- Passes the drive from one crank gear to the next in a small walking robot, so that both turn the same way.
- Crank gears: steel, 30 teeth, module 0.3, 20 degrees, profile shift -0.3, face 1.4 mm wide.
- Position: the idler's axis is 6.3 mm from both gear axes. The gears' inner faces are 0.4 mm from the mounting plate.
- Runs on a fixed steel pin of 1.45 mm, whose flange stands 0.3 mm off the plate.
- Room: up to 2.25 mm from the plate, outward.
- Peak torque on a crank gear is 7.4 mNm. The idler turns at about 1,750 rpm, greased, open to room dust.
- Quantity: four a year.

The distance fixes the tooth count: 2 x 6.3 / 0.3 = 42 teeth in the pair, less 30, leaves 12. A standard 12-tooth gear would be undercut at the root. A profile shift of +0.3 just avoids that, since (17 - 12) / 17 = 0.29, and it balances the -0.3 of the crank gears, so the distance stays 6.3 mm.

I turn the blank from free-cutting brass C360, drill it and hob it. Brass runs well on the steel pin and against steel teeth, so no bush is needed. The bore is 1.5 mm, which gives 0.05 mm of play and leaves about 0.75 mm of metal under the teeth.

The gear is 1.8 mm wide, more than the 1.4 mm of its mates, because the longer bore keeps it from tilting on the pin.

The tooth load is 7.4 / 4.5 = 1.6 N. On a 1.4 mm face that bends the root with only about 13 MPa.

The model, in OpenSCAD:

```openscad
// Idler. Its outer face lies in z = 0, and the mounting plate's face at z = 2.2.

$fn = 96;
eps = 0.01;

MODULE = 0.3;
SHIFT = 0.3;
BACKLASH = 0.05;
IDLER_TEETH = 12;
IDLER_W = 1.8;
GEAR_BORE = 1.5;

function on_circle(centre, radius, angle) = centre + radius * [cos(angle), sin(angle)];

function tip_d(teeth, shift, module_size = MODULE) = module_size * (teeth + 2 + 2 * shift);

// Centre of the circle through three points.
function arc_centre(a, b, c) =
    let (u = b - a, v = c - a)
    a + [v.y * (u * u) - u.y * (v * v), u.x * (v * v) - v.x * (u * u)] / (2 * cross(u, v));

// Points of the arc from p[0] through p[1] to p[2], for arcs under half a turn.
function three_point_arc(p, steps = 12) =
    let (
        centre = arc_centre(p[0], p[1], p[2]),
        a = p[0] - centre,
        c = p[2] - centre,
        start = atan2(a.y, a.x),
        sweep = atan2(cross(a, c), a * c)
    )
    [for (i = [0:steps]) on_circle(centre, norm(a), start + sweep * i / steps)];

// Points between the ends of an arc about the origin.
function inner_arc(radius, from, to, steps) =
    [for (i = [1:steps - 1]) on_circle([0, 0], radius, from + (to - from) * i / steps)];

// Involute teeth of 20 degrees, the first one on +x.
module gear_outline(teeth, shift, module_size = MODULE) {
    pitch = module_size * teeth / 2;
    tip = tip_d(teeth, shift, module_size) / 2;
    pressure = 20;
    base = pitch * cos(pressure);
    root = tip - 2.25 * module_size;
    thick = module_size * (PI / 2 + 2 * shift * tan(pressure)) - BACKLASH;
    radii = [for (k = [0:2]) root + (tip - root) * k / 2];
    step = 360 / teeth;

    function involute(r) = tan(acos(base / r)) - acos(base / r) * PI / 180;
    function half(r) =
        (thick / (2 * pitch) + involute(pitch) - involute(max(r, base))) * 180 / PI;

    polygon([
        for (k = [0:teeth - 1])
            let (
                at = step * k,
                up = [for (r = radii) on_circle([0, 0], r, at - half(r))],
                down = [for (r = radii) on_circle([0, 0], r, at + half(r))]
            )
            each concat(
                three_point_arc(up),
                inner_arc(tip, at - half(tip), at + half(tip), 4),
                three_point_arc([down[2], down[1], down[0]]),
                inner_arc(root, at + half(root), at + step - half(root), 6)
            )
    ]);
}

difference() {
    linear_extrude(IDLER_W)
        gear_outline(IDLER_TEETH, SHIFT);
    translate([0, 0, -eps])
        cylinder(h = IDLER_W + 2 * eps, d = GEAR_BORE);
}
```
